A pool robot's filter basket lifts out under a hinged lid, worked by hand. Positions are x/y/z in mm from the floor under the robot's centre, lid shut, y rearward.
- Hinge: two 3 mm pins at y/z −165.5/91, in side walls at x ±131.4.
- It opens 124° and rests on ribs in those walls, x beyond ±126.3, lower edges at y/z −151/111.
- Outside flush with the shell: y/z −169.5/87, −155/131, −90/190, −38/208.
- Shut, it lies on the shell's ledge along both side walls: inner edges at x ±126, 3.1 under the outside.
- Hull's nose below: a 3 mm wall up to z 84.6, with room behind it between side plates at x ±130. Deck behind: y −30, with keepers x ±49 to ±56 from y −31.5.
- Latch carrier: seat z 188, ST2.9 from below at ±43/−40. Latch hooks pass down at x ±50.5 to ±54.5.
- A finger needs 15 under the latch's edge, at y/z −59/203.
- The basket's catch, 20 wide and reaching forward to y −164.8, passes the open lid's foot.
- Sun, pool water; 20,000 a year.

ASA is moulded with 3 mm walls to the shell's curve, 261.4 mm wide. That leaves 1.4 mm of play between the side walls, since wide mouldings scatter.

The foot is rounded about the hinge with a 5.8 mm radius. It therefore stays close to the nose as the lid swings. Behind the hinge pins, two tails swing up against the ribs and carry the open lid, so their roots have a 1.5 mm radius. The pin holes run on inward as grooves, and the pins can be drawn out that way.

Flanges stiffen the side edges. Their draft follows the lid's curve, so they are 1.5 mm thick along their lower edge and 1.9 mm at the root. Draft over the lid's whole height would make them 2.3 mm thick at the front and 3.9 mm at the rear. There they would be thicker than the 3 mm wall and leave sink marks outside. A scoop with its floor at z 188 seats the latch carrier and leaves 15 mm for the finger. Three short ribs stiffen its floor under the latch. Slots let the hooks through, and a notch about 27 mm wide in the foot clears the basket's catch.

The model, in CadQuery:

```python
"""Lid."""

from math import cos, hypot, radians, sin, tan
import cadquery as cq

DRAFT, SEAT_DRAFT, SHUT_OFF = 0.7, 0.55, 3.5  # the last at edges along which a mould's halves slide shut
COVE, ROOT, THIN_ROOT = 1.5, 1, 0.5  # radius of inside corners between walls, at the roots of ribs and bosses, and where room is short
SPLIT_Z = 87  # seam between chassis and body shell
NOSE_Y = 169.5
HOOD_START = 87  # slope of the hood line at the seam
HOOD_ARCS = [(90, 30), (170, 30), (210, 15), (720, 11.5)]  # radius and turn, from the nose to the rear
DECK_X, DECK_FRONT = 131, -30
SEAM = 0.4  # gap between neighbouring covers
ST29 = dict(pilot=2.3, boss=6.2, clear=3.3)
UP = (0, 0, 1)


def polar(radius, angle, centre=(0, 0)):
    return centre[0] + radius * cos(radians(angle)), centre[1] + radius * sin(radians(angle))


def lean(height, draft=DRAFT):
    return height * tan(radians(draft))


def block(x0, x1, y0, y1, z0, z1, draft=0):
    """A pad with these sizes at z0 that narrows by its draft toward z1."""
    width, depth, less = x1 - x0, y1 - y0, 2 * lean(abs(z1 - z0), draft)
    pad = cq.Workplane("XY", origin=((x0 + x1) / 2, (y0 + y1) / 2, z0)).rect(width, depth)
    if not draft:
        return pad.extrude(z1 - z0)
    return pad.workplane(offset=z1 - z0).rect(width - less, depth - less).loft(ruled=True)


def peg(at, along, d, length):
    """A round core pin, d across."""
    return cq.Workplane(obj=cq.Solid.makeCylinder(d / 2, length, cq.Vector(*at), cq.Vector(*along)))


def both_sides(points):
    """The corners of a symmetric outline from those of its right half."""
    return [*points, *((-p[0], *p[1:]) for p in reversed(points) if p[0])]


def across(profile, x0, x1):
    """A side profile (y, z), drawn out across the robot."""
    return cq.Workplane("YZ", origin=(x0, 0, 0)).polyline(profile).close().extrude(x1 - x0)


def pair(body):
    return body.mirror("YZ", union=True)


def hood_point(slope, out=0):
    """The point (y, z) of the hood line where it has this slope, moved outward by out."""
    y, z, now = -NOSE_Y, SPLIT_Z, HOOD_START
    for k, (radius, turn) in enumerate(HOOD_ARCS):
        end = slope if k == len(HOOD_ARCS) - 1 else max(slope, now - turn)
        centre = polar(radius, now - 90, (y, z))
        (y, z), now = polar(radius, end + 90, centre), end
        if end == slope:
            break
    return polar(out, slope + 90, (y, z))


def hood_z(y):
    """Height of the hood line."""
    low, high = -2, HOOD_START
    for _ in range(40):
        middle = (low + high) / 2
        low, high = (middle, high) if hood_point(middle)[0] > y else (low, middle)
    return hood_point(low)[1]


def hood(depth, half=150):
    """All that lies deeper than this under the hood line."""
    slopes = [HOOD_START - sum(turn for _, turn in HOOD_ARCS[:k]) for k in range(len(HOOD_ARCS) + 1)]
    slopes[0] += 2
    first, last = hood_point(slopes[0], -depth), hood_point(slopes[-1], -depth)
    side = cq.Workplane("YZ", origin=(-half, 0, 0)).moveTo(*first)
    for a, b in zip(slopes, slopes[1:]):
        side = side.threePointArc(hood_point((a + b) / 2, -depth), hood_point(b, -depth))
    return side.lineTo(200, last[1]).lineTo(200, 60).lineTo(first[0], 60).close().extrude(2 * half)


HINGE = (-165.5, 91)  # y, z
HINGE_PIN = 3
LID_OPEN = 124
LID_TAIL = [(0.5, -4), (4.5, -24), (8.5, -24), (12, -2), (12.4, 45)]  # behind and above the hinge
KEEPER_X = (49, 56)
LID_WALL, LID_FOOT, LID_CURL = 3, 86.6, 5.8  # the foot is rounded about the hinge and stays close to the nose
LID_ROWS = [(91, 92, 89, 86, 0, 0, 0), (82, 92, 89, 86, 0, 0, 0), (73, 91.5, 88.5, 85.5, 0, 0, 0), (64, 91, 88, 85, 0.2, 0, 0), (55, 90, 85.5, 81, 1.8, 0.1, 0), (47, 88, 82, 76, 3.2, 0.3, -0.1), (39, 85, 77.5, 70, 4.3, 0.5, -0.4),
            (31, 81.5, 72.5, 64, 5.2, 0.6, -0.8), (23, 78, 67.5, 58.5, 5.9, 0.7, -1.2), (15, 75, 63.5, 55, 6.4, 0.8, -1.5), (10, 73, 61, 52.5, 6.6, 0.8, -1.6)]
LID_X = DECK_X - 0.3  # 1.4 mm of play between the cheeks, since mouldings this wide scatter by 0.6 each
LID_FLANGE_X, LID_FLANGE_DEPTH = 123, 13
FLANGE_ARC, FLANGE_R = (-5, 31), 167.5  # centre (y, z) and radius of an arc that the flanges' lower edges follow within 0.5
KNUCKLE = [(HINGE[0] - 8, 80), (HINGE[0] + 3.2, 80), (HINGE[0] + 3.2 + lean(45, SHUT_OFF), 125), (HINGE[0] - 8, 125)]  # side view
TAIL_X, PIN_WAY = (125.2, 129), 25  # the hinge pins can be drawn inward along a groove
POCKET_Z, POCKET_X, POCKET_FRONT = 188, 56, -70  # the finger scoop leaves 15 mm under the paddle's edge
POCKET_RIBS = (-26, 0, 26)
FOOT_BAND, NOTCH_X = (104, 0.6), 14  # top and depth of the flat band inside the foot; half width of its notch at z 80, which narrows upward
LATCH_ARM_X = (50.5, 54.5)
CARRIER_SCREW = (43, -40)


def scoop_outline(x, front, r, z):
    """The finger scoop's outline at this height, with round front corners."""
    wire = cq.Wire.makePolygon([(x, -15, z), (x, front, z), (-x, front, z), (-x, -15, z)], close=True)
    return wire.fillet2D(r, [v for v in wire.Vertices() if v.Center().y < -20])


def lid_body(depth):
    """The lid's outside, or what lies this far under it."""
    sections = []
    for slope, outer, bottom, inner, deep, shoulder, middle in LID_ROWS:
        spread = depth * min(deep, 4) / 16
        half = [(DECK_X + 4 + depth, -35 - 4 * depth), (DECK_X + 4 + depth, -depth), (outer + spread, shoulder - depth), (bottom + 1 + spread, -deep - depth), (bottom - 1 - spread, -deep - depth), (inner - spread, middle - depth)]
        sections.append(cq.Wire.makePolygon([(x, *hood_point(slope, out)) for x, out in both_sides(half)], close=True))
    x, front = POCKET_X + depth, POCKET_FRONT - depth / 4
    scoop = cq.Solid.makeLoft([scoop_outline(x, front, 8 + depth, POCKET_Z - depth), scoop_outline(x + 3, front - 60, 12 + depth, 216 - depth)], True)
    return cq.Workplane(obj=cq.Solid.makeLoft(sections)).cut(scoop)


def lid_notch():
    """In the middle of the lid's foot, where the basket's catch passes."""
    edge = [polar(reach, 270 - LID_OPEN, HINGE) for reach in (10, -10)]  # upright when the lid is open
    return across([*edge, (edge[1][0], 80), (edge[0][0] - 2, 80)], -20, 20).intersect(block(-NOTCH_X, NOTCH_X, -180, -150, 80, 100, SHUT_OFF))


def make_flange(tail):
    """Stiffens the edges and lies inside the shell's ledge."""
    rear, behind = DECK_FRONT - SEAM, HINGE[0] + LID_TAIL[3][0]
    flange = block(LID_FLANGE_X - 2, LID_FLANGE_X + 2, -190, rear - 2, 80, 220, -0.55)
    # Flat cones give both sides a draft that follows the lid's curve: 1.5 thick at the lower edge, 1.9 at the root
    for s in (1, -1):
        flange = flange.cut(cq.Solid.makeCone(FLANGE_R - 10, FLANGE_R + 140, 3, cq.Vector(LID_FLANGE_X + s * 0.55, *FLANGE_ARC), cq.Vector(s, 0, 0)))
    flange = (
        flange.cut(hood(LID_FLANGE_DEPTH))
        .union(block(POCKET_X + 1.5, LID_FLANGE_X, rear - 4.2, rear - 2.2, hood_z(rear) - LID_FLANGE_DEPTH - 2, 220, -DRAFT))
        .union(block(LID_FLANGE_X, TAIL_X[0] + 1, -190, behind, 117, 140, -SEAT_DRAFT))
        .cut(across([(-190, 80), (behind + 6, 80), (behind + 6, 122), (behind - 3, 118), (behind - 3.3, 140), (-190, 140)], 100, 140))
        .union(across(KNUCKLE, TAIL_X[1] - 1, 140))
        .union(tail)
    )
    return pair(flange)


def flange_root(edge):
    """Whether this edge runs along the root of a side flange."""
    middle = edge.positionAt(0.5)
    reach = hypot(middle.y - FLANGE_ARC[0], middle.z - FLANGE_ARC[1])
    return edge.Length() > 100 and abs(abs(middle.x) - LID_FLANGE_X) < 2 and reach > FLANGE_R + 5


def rear_root(edge):
    """Whether this edge runs along the front of the rear flange's root."""
    centre = edge.Center()
    rear = DECK_FRONT - SEAM
    return edge.Length() > 40 and rear - 5 <= centre.y <= rear - 4 and centre.z > 200


def tail_root(edge):
    """Whether a tail's inner side meets the nose at this edge."""
    centre = edge.Center()
    return edge.Length() > 25 and abs(abs(centre.x) - TAIL_X[0]) < 1 and centre.y < HINGE[0] + 8


def make_lid():
    rear = DECK_FRONT - SEAM
    tail = across([(HINGE[0] + y, HINGE[1] + z) for y, z in (*LID_TAIL, (-8, 45), (-8, -4))], 120, 135).intersect(block(*TAIL_X, -190, -140, 66, 140, -SEAT_DRAFT))
    band = hood(LID_WALL - FOOT_BAND[1]).intersect(block(2 - LID_FLANGE_X, LID_FLANGE_X - 2, -190, -150, 80, FOOT_BAND[0], SEAT_DRAFT))
    cavity = lid_body(LID_WALL).union(band).cut(make_flange(tail))
    limits = block(-LID_X, LID_X, -190, rear, LID_FOOT, 230).union(peg((-LID_X, *HINGE), (1, 0, 0), 2 * LID_CURL, 2 * LID_X))
    lid = (
        lid_body(0)
        .cut(cavity)
        .intersect(limits)
        .union(pair(tail.intersect(block(0, 140, HINGE[0], -140, 60, HINGE[1]))))
        .cut(pair(block(KEEPER_X[0] - 1, POCKET_X + 5, rear - 2.4, 0, 180, 220)))  # room for the deck's keepers
        .cut(lid_notch())
    )

    under = POCKET_Z - LID_WALL
    gusset = across([(-58, under + 1), (-34, under + 1), (-34, under), (-40, under - 6), (-42, under - 6), (-58, under)], -60, 60)  # under the latch
    for x in POCKET_RIBS:
        lid = lid.union(gusset.intersect(block(x - 0.9, x + 0.9, -60, -30, under + 1, under - 6, DRAFT)))
    rib = across([(-55.5, POCKET_Z), (-48.4, POCKET_Z), (-48.5, POCKET_Z + 6), (-49.5, POCKET_Z + 6)], -60, 60)
    for x in POCKET_RIBS:
        lid = lid.union(rib.intersect(block(x - 1, x + 1, -60, -40, POCKET_Z, POCKET_Z + 6, DRAFT)))
    lid = lid.edges(cq.selectors.BoxSelector((-30, -48, under - 0.1), (30, -44, under + 0.1))).fillet(ROOT)  # along the gussets

    # Ways for the latch's hooks and the screws of its carrier
    x0, x1 = LATCH_ARM_X
    lid = lid.cut(pair(block(x0 - 0.5, x1 + 0.5, -52, -20, 180, POCKET_Z + 1)))
    lid = lid.cut(pair(peg((*CARRIER_SCREW, 180), UP, ST29["clear"], 10)))
    lid = lid.cut(pair(peg((DECK_X, *HINGE), (-1, 0, 0), HINGE_PIN + 0.25, PIN_WAY)))

    lid = lid.edges().filter(flange_root).fillet(ROOT)  # along the flanges
    lid = lid.edges().filter(rear_root).fillet(THIN_ROOT)
    return lid.edges().filter(tail_root).fillet(COVE)  # the tails carry the open lid


result = make_lid()
```
